Behind the top of a router's carriage lie a terminal strip and cables. They need a cover against dust and fingers that one technician can take off.

Datum: the carriage plate's lower edge and back face. Two posts stand in front of the plate, 204.6 apart over their outsides. From 453 up, their outsides are stepped in by 1.2. Each has M5 threads at 493 and 639, 27 in front of the datum face. A front hood covers the posts from outside; it is 204.6 wide inside, starts 17 in front of the datum face, and its roof's underside is at 684.8. The same screws hold both covers.

The motor plate reaches 54 behind the datum face. Below, the beam's top passes at 395. The cover needs an earth connection. It moves with the carriage and carries only its own weight. We build 60 a year.

Two covers on the same screws means that one has to lap inside the other. This one goes inside: its 1.21 sheet drops into the posts' steps, so its outside lies flush with the posts and the hood slides over it.

It has a back, two sides, a top and a bottom, bent from one laser-cut DC01 blank with four bends. An open bottom would leave a hole 72 deep and 202 wide, through which dust and a finger could pass the motor plate and reach the terminals. So the bottom wall reaches 70 forward from the back's outside, between the sides, and ends 3 behind the carriage plate. The slot that is left is too narrow for a finger, and has a twenty-fourth of the hole's area for dust. The front stays open for the punch: top and bottom are bent first, then the sides, with a punch short enough to stand between them.

The back stands 73 behind the carriage plate, which leaves about 18 behind the motor plate for cables. The sides reach 37 in front of the carriage plate's back face and lap the hood by 20. The lower edge is at 455, 60 above the beam. The top ends 0.3 under the hood's roof.

The M5 holes are 6 wide, to let both covers find their place. A separate 4.5 hole takes the earth lug, and the sheet is powder coated. The coat would insulate the lug, so a spot 12 wide round this hole is masked on the inside.

CAD program (FreeCAD, mm):

```python
"""Rear head cover. Lies on its back; x runs upward from its lower edge, 455 above the carriage plate's.

z runs forward from the back's outside, 73 behind the carriage plate's back face.
"""

import math

import FreeCAD as App
import Part
from FreeCAD import Vector

THIN = 1.21
CLEAR = {3: 3.4, 4: 4.5, 5: 5.5, 6: 6.6, 8: 9, 16: 17.5}
CARRIAGE_T = 15.88
COVER_EARTH = 545
COVER_EARTH_AT = {"rear": -35, "front": 70}
HEAD_W = 207
HEAD_TOP = 686
HEAD_BACK = 73
REAR_COVER_LOW = 455
REAR_COVER_GAP = 3  # from the bottom wall to the carriage plate
POST = 22.225
COVER_SCREWS = (125, 325, 493, 639)
X, Y, Z = Vector(1, 0, 0), Vector(0, 1, 0), Vector(0, 0, 1)
SIDES = (-1, 1)


def drill(shape, out, points, d, depth):
    """Holes into a face that looks along out."""
    return shape.cut([Part.makeCylinder(d / 2, depth, Vector(*p), out * -1) for p in points])


def flange(start, end, out, height, t, ear):
    """A wall bent square toward z from the edge start to end of a sheet's underside. Ears widen it above the bend."""
    start, end = Vector(*start), Vector(*end)
    length = (end - start).Length
    along = (end - start).normalize()

    def point(o, z):
        return start + out * o + Z * z

    c = math.sqrt(0.5)
    bend = Part.Face(Part.Wire([
        Part.Arc(point(0, 0), point(2 * t * c, 2 * t * (1 - c)), point(2 * t, 2 * t)).toShape(),
        Part.LineSegment(point(2 * t, 2 * t), point(t, 2 * t)).toShape(),
        Part.Arc(point(t, 2 * t), point(t * c, 2 * t - t * c), point(0, t)).toShape(),
        Part.LineSegment(point(0, t), point(0, 0)).toShape(),
    ])).extrude(along * length)

    corners = [point(t, 2 * t), point(2 * t, 2 * t), point(2 * t, height), point(t, height), point(t, 2 * t)]
    wall = Part.Face(Part.makePolygon([p - along * ear for p in corners])).extrude(along * (length + 2 * ear))
    return bend.fuse(wall)


def pan(x0, x1, y0, y1, deep, t):
    """A folded box standing on z = 0, with closed corners."""
    xa, xb = x0 + 2 * t, x1 - 2 * t
    ya, yb = y0 + 2 * t, y1 - 2 * t
    floor = Part.makeBox(xb - xa, yb - ya, t, Vector(xa, ya, 0))
    walls = []
    for y, out in ((ya, Y * -1), (yb, Y)):
        walls.append(flange((xa, y, 0), (xb, y, 0), out, deep, t, 2 * t))
    for x, out in ((xb, X), (xa, X * -1)):
        walls.append(flange((x, ya, 0), (x, yb, 0), out, deep, t, t - 0.2))
    return floor.multiFuse(walls).removeSplitter()


half = HEAD_W / 2 - THIN
cover = pan(0, HEAD_TOP - THIN - 0.3 - REAR_COVER_LOW, -half, half, HEAD_BACK + CARRIAGE_T + POST - 1, THIN)

# the bottom wall ends behind the carriage plate
width = 2 * (half - THIN) - 0.2
cover = cover.cut(Part.makeBox(4 * THIN, width, HEAD_BACK, Vector(-2 * THIN, -width / 2, HEAD_BACK - REAR_COVER_GAP)))

for s in SIDES:
    cover = drill(cover, Y * s, [(w - REAR_COVER_LOW, s * half, HEAD_BACK + CARRIAGE_T + POST / 2) for w in COVER_SCREWS[2:]], 6, THIN)
cover = drill(cover, Y, [(COVER_EARTH - REAR_COVER_LOW, half, HEAD_BACK + COVER_EARTH_AT["rear"])], CLEAR[4], THIN)

result = cover
Part.show(result)
```
